In a robot's lift drive, this piece holds a ball screw nut above the arm frame and in line with a second nut below. Measured from the frame's top face and the common axis, the frame offers a 76 H7 bore, 5 mm deep, and M4 holes at x = 20, y = ±38 and x = −16, y = ±44; the nut's bearing, 56 h7 and 15 mm long under a 72 mm flange, must sit with that flange at 32 mm, and its screws lie on a 64 mm circle at 30° and every 60° on. Beneath it a pulley turns between −1.5 and 15.5 mm, 60 mm across with its belt, which leaves toward −x; the lift pushes with up to 400 N either way, and 1,000 housings are needed a year.

Two nuts on one shaft bind if their seats are out of line, so one rigid piece carries both the locating rim and the bearing seat. It is milled from aluminium 6061-T6, with the 56 H7 seat and the rim held to each other within 0.03 mm.

The body is 76 mm across. A rim 3 mm deep and 75.97 mm wide enters the frame's bore. A 6 mm foot spreads into ears round the four M4 screws, which stand outside the body where a key reaches them.

The pulley's room is 65 mm wide, 2.5 mm more than the belt needs at each side, and runs out open toward −x so that both belt runs leave freely. In front a 5.5 mm wall remains. The roof over the room is 14 mm thick: it guides nearly the whole bearing and gives depth for six M4 threads, 9 mm long. An upward push passes through these threads, a downward one through the flange's face, and both run down the side walls to the foot.

CAD program (CadQuery, mm):

```python
"""Screw nut housing. The common axis is z; z = 0 is the rim's lower end, so the frame's top face lies at z = 3."""

import math
import cadquery as cq

CLEAR = {2: 2.4, 3: 3.4, 4: 4.5, 5: 5.5, 6: 6.6, 8: 9}  # clearance holes
THREAD = {3: 7.5, 4: 9, 5: 11}  # usual length of a blind thread
PITCH = {2: 0.4, 3: 0.5, 4: 0.7, 5: 0.8, 6: 1, 8: 1.25}
LEAD_IN = 0.5  # chamfer on pilots and seats
PILOT_PLAY = 0.03  # comes off each spigot's diameter
FRAME_TOP = 3
SNOUT_PILOT = 76
SPIGOT_H = 3
HOUSING_SCREWS = [(x, s * y) for x, y in ((20, 38), (-16, 44)) for s in (-1, 1)]
NUT_SEAT = 56
NUT_PCD = 64
HOUSING_TOP, HOUSING_ROOM, HOUSING_ROOM_TOP, HOUSING_FOOT_T, HOUSING_EAR_R = 35, 65, 21, 6, 5.5


def tan(degrees):
    return math.tan(math.radians(degrees))


def drill_depth(d, thread):
    """How deep the tap drill goes for a blind thread of that length."""
    return thread + 2 * PITCH[d]


def tapped(d, thread=None):
    """A blind tapped hole, from z = 0 down: the thread at its major diameter, then the tap drill's end and point."""
    thread = thread or THREAD[d]
    core, depth = (d - PITCH[d]) / 2, drill_depth(d, thread)
    return turned((0, 0), (d / 2, 0), (d / 2, -thread), (core, -thread), (core, -depth), (0, -depth - core * tan(20)))


def turned(*profile):
    """A profile of (radius, z) revolved about z."""
    return cq.Workplane("XZ").polyline(profile).close().revolve(360, (0, 0, 0), (0, 1, 0))


def housing_foot():
    radius = SNOUT_PILOT / 2 + 1
    plane = cq.Workplane("XY", origin=(0, 0, FRAME_TOP))
    ears = (
        plane.polyline([HOUSING_SCREWS[k] for k in (0, 1, 3, 2)])
        .close()
        .offset2D(HOUSING_EAR_R)
        .extrude(HOUSING_FOOT_T)
    )
    return (
        plane.circle(radius)
        .extrude(HOUSING_FOOT_T)
        .union(ears)
        .edges("|Z")
        .filter(lambda e: abs(math.hypot(e.Center().x, e.Center().y) - radius) < 0.001 and abs(e.Center().y) > 1)
        .fillet(7)
        .faces(">Z")
        .workplane(origin=(0, 0, 0))
        .pushPoints(HOUSING_SCREWS)
        .hole(CLEAR[4])
    )


def housing_room():
    """The room for the screw nut's pulley, open to the rear for its belt."""
    return cq.Workplane("XY").center(-25, 0).slot2D(50 + HOUSING_ROOM, HOUSING_ROOM).extrude(HOUSING_ROOM_TOP)


r, c, low = (SNOUT_PILOT - PILOT_PLAY) / 2, LEAD_IN, FRAME_TOP - SPIGOT_H
nut_screws = (
    cq.Workplane("XY", origin=(0, 0, HOUSING_TOP))
    .polarArray(NUT_PCD / 2, 30, 360, 6)
    .eachpoint(tapped(4).val(), useLocalCoordinates=True)
)
housing = (
    turned((0, low), (r - c, low), (r, low + c), (r, FRAME_TOP), (SNOUT_PILOT / 2, FRAME_TOP), (SNOUT_PILOT / 2, HOUSING_TOP), (0, HOUSING_TOP))
    .union(housing_foot())
    .cut(housing_room())
    .faces(">Z")
    .workplane(origin=(0, 0, 0))
    .hole(NUT_SEAT, HOUSING_TOP - HOUSING_ROOM_TOP)
    .faces(">Z")
    .edges(cq.selectors.RadiusNthSelector(0))
    .chamfer(LEAD_IN)
    .cut(nut_screws)
)

result = housing
```
